- Joins a drone's arm tube to its folding pivot, and is locked by a collar when the arm is spread.
- Datum: the arm's axis at the shoulder's outer face.
- Pivot: upright, 15 mm inboard and 22 mm to the side. A bush of 10.05 mm diameter, 29 mm long, turns on its bolt.
- Shoulder slot: 30 mm high at the mouth, 29.4 mm at its back, 31 mm deep.
- Tube: carbon, 40 mm outside, 37 mm inside, starting 11.5 mm outboard. A 3 mm hole in it, 26 mm outboard on the pivot's side, takes a spring pin 6 mm long.
- Fixed half shell on the side away from the pivot: bore 43.8 mm, floor at 6 mm, end at 43 mm.
- Collar round both: bore 49.0 mm, then a cone losing 0.1 mm of radius per millimetre, 48.4 mm across at 37 mm. Its inner end stands at 9 mm and can tighten to 4.3 mm, where the half shell's flange begins.
- A plug of 21 x 10.3 mm comes down the tube from the motor and must pass out of it here.
- Load: 150 N upward, 513 mm out, or 77 N m; an estimated 45 N m goes through the pivot.
- Wet. 8,000 a year.

Lift tries to tilt the eye on its upright pin, so the load reaches the two ends of the bush. The tongue is therefore a box 29.3 mm tall, with 4.3 mm flanges above and below, where the force runs, and a cored middle. A solid tongue would sink in moulding. The eye has a 9.4 mm radius round a 10 mm bore, which leaves a press of 0.05 mm for the bush.

The tube is bonded into a sleeve with 0.13 mm of gap at its floor, and a 3 mm pin hole fixes its angle. A window of 23 x 12 mm in the floor passes the plug.

On the pivot side there is no half shell, so a wedge on the sleeve fills the collar there. Its cone sits 0.5 mm further in than the shell's, so that the collar grips the shell first.

Glass-filled nylon takes this shape in one moulding. The tongue's root, estimated at 66 MPa against 100 at break, must be tested.

The model, in build123d:

```python
"""Hinge end."""

from math import cos, dist, radians, sin, tan
from build123d import *

DRAFT = 1
BORE_DRAFT = 0.6
PIVOT = (-15, 22)
EYE_R, EYE_BORE, TONGUE_SLANT, TONGUE_WALL, TONGUE_FLANGE = 9.4, 10, 28, 3.2, 4.3
EYE_BACK, EYE_FLAT = PIVOT[0] - EYE_R, 6  # a flat for the gate, which meets nothing as the arm folds
SLOT_H = 15
BOND_GAP = 0.13
TUBE_D = 40
TUBE_FROM = 11.5
TUBE_PIN_U = 26
TUBE_PIN_D = 3
FLANGE_T = 4.3
END_PLATE = 6
TONGUE_HALF = SLOT_H - 0.35
CABLE_WAY = (23, 12)
SLEEVE_R, SHELL_R, CONE_FROM, SHELL_END, CONE_R = 21.8, 24.2, 37, 43, 23.6
WEDGE_LAG = 0.5  # the collar's cone meets the socket's shell first and closes it on the sleeve
X, Y, Z = Vector(1, 0, 0), Vector(0, 1, 0), Vector(0, 0, 1)


def slope(angle):
    return tan(radians(angle))


def sides(points):
    return list(zip(points, points[1:] + points[:1]))


def area(points):
    return sum(a[0] * b[1] - a[1] * b[0] for a, b in sides(points)) / 2


def inset(points, by):
    """The outline with all its sides moved inward."""
    hand = 1 if area(points) > 0 else -1
    normals = [(hand * (a[1] - b[1]) / dist(a, b), hand * (b[0] - a[0]) / dist(a, b)) for a, b in sides(points)]
    return [tuple(p[k] + by * (m[k] + n[k]) / (1 + m[0] * n[0] + m[1] * n[1]) for k in (0, 1))
            for p, m, n in zip(points, normals[-1:] + normals, normals)]


def wire(plane, points, height=0):
    return Wire.make_polygon([plane.from_local_coords((x, y, height)) for x, y in points])


def prism(plane, points, depth, draft=DRAFT):
    """An outline extruded from a plane, narrowing by the draft as it goes."""
    if not draft:
        return Solid.extrude(Face(wire(plane, points)), plane.z_dir * depth)
    return Solid.make_loft([wire(plane, points), wire(plane, inset(points, abs(depth) * slope(draft)), depth)], ruled=True)


def peg(at, way, d, length, draft=0):
    """A boss or a hole from a point along a way, narrowing by the draft."""
    plane = Plane(tuple(at), z_dir=tuple(way))
    return Solid.make_cone(d / 2, d / 2 - length * slope(draft), length, plane) if draft else Solid.make_cylinder(d / 2, length, plane)


def spun(profile, plane=Plane.XY):
    """A profile of (radius, height) revolved about a plane's normal."""
    face = Face(Wire.make_polygon([plane.from_local_coords((r, 0, h)) for r, h in profile]))
    return Solid.revolve(face, 360, Axis(plane.origin, plane.z_dir))


def cut(*shapes):
    add(list(shapes), mode=Mode.SUBTRACT)


ALONG_ARM = Plane.YZ


def cable_way():
    """Through the hinge end's floor, on the side away from the pivot."""
    with BuildSketch(ALONG_ARM) as opening:
        with Locations((-0.5 - CABLE_WAY[1] / 2, 0)):
            RectangleRounded(CABLE_WAY[1], CABLE_WAY[0], 2)
    return extrude(opening.sketch, TUBE_FROM + 1, taper=-BORE_DRAFT, mode=Mode.PRIVATE)


def tongue_plan():
    """From the sleeve's floor round the eye."""
    root, peak = END_PLATE + 2.7, PIVOT[1] + EYE_R * slope(45 + TONGUE_SLANT / 2)
    with BuildSketch() as plan:
        Polygon((root, 1), (root, peak - (root - EYE_BACK) * slope(TONGUE_SLANT)), (EYE_BACK, peak), (EYE_BACK, PIVOT[1] - EYE_FLAT), (-9, 1), align=None)
        fillet(plan.vertices().sort_by(Axis.Y)[-1], EYE_R)
    return plan.sketch


def tongue_pocket():
    """Cored from the cable's side. It leaves the eye's ring, the outer wall, and a flange above and below, which carry the arm's lift to the ends of the bush."""
    back, front = EYE_BACK + TONGUE_WALL, END_PLATE + 0.6
    outer_wall = Plane((*PIVOT, 0), z_dir=(sin(radians(TONGUE_SLANT)), cos(radians(TONGUE_SLANT)), 0)).offset(EYE_R - TONGUE_WALL)
    with BuildPart() as pocket:
        with BuildSketch(Plane.XZ):
            with Locations(((back + front) / 2, 0)):
                RectangleRounded(front - back, 2 * (TONGUE_HALF - TONGUE_FLANGE), 2)
        extrude(amount=PIVOT[1] - 0.2, dir=Y, taper=BORE_DRAFT)
        split(bisect_by=outer_wall, keep=Keep.BOTTOM)
        cut(peg((*PIVOT, -TONGUE_HALF), Z, EYE_BORE + 2 * TONGUE_WALL, 2 * TONGUE_HALF))
    return pocket.part


def hinge_end_blank():
    """The sleeve that is bonded over an arm's tube, with the hinge's eye on a boxed tongue and a wedge that fills the collar."""
    end, nose = SHELL_END + 4, END_PLATE + 0.7
    with BuildPart() as part:
        add(spun([(0, nose), (SLEEVE_R - 3, nose + 0.4), (SLEEVE_R, nose + 3), (SLEEVE_R, end - 3), (SLEEVE_R - 0.6, end), (0, end)], ALONG_ARM))
        add(spun([(SLEEVE_R - 3, nose + 0.6), (SHELL_R, nose + 1), (SHELL_R, CONE_FROM - WEDGE_LAG), (CONE_R, SHELL_END - WEDGE_LAG), (SLEEVE_R - 3, SHELL_END)], ALONG_ARM)
            & prism(ALONG_ARM, [(0, 0), (40, -45), (40, 45)], 60, 0))
        extrude(tongue_plan(), TONGUE_HALF, both=True, taper=BORE_DRAFT)
        cut(spun([(SHELL_R + 0.1, nose + 2), (SHELL_R + 0.1, FLANGE_T), (SHELL_R + 6, -2), (SHELL_R + 6, nose + 2)], ALONG_ARM))  # room for the collar to tighten
        cut(tongue_pocket())
        cut(peg((*PIVOT, -20), Z, EYE_BORE, 40), peg((TUBE_FROM, 0, 0), X, TUBE_D + 2 * BOND_GAP, end, -0.5), cable_way())
    return part.part


TUBE_PIN_HOLE = ((TUBE_PIN_U, SHELL_R, 0), -Y, TUBE_PIN_D, 6)

with BuildPart() as part:
    add(hinge_end_blank())
    cut(peg(*TUBE_PIN_HOLE))

result = part.part
```
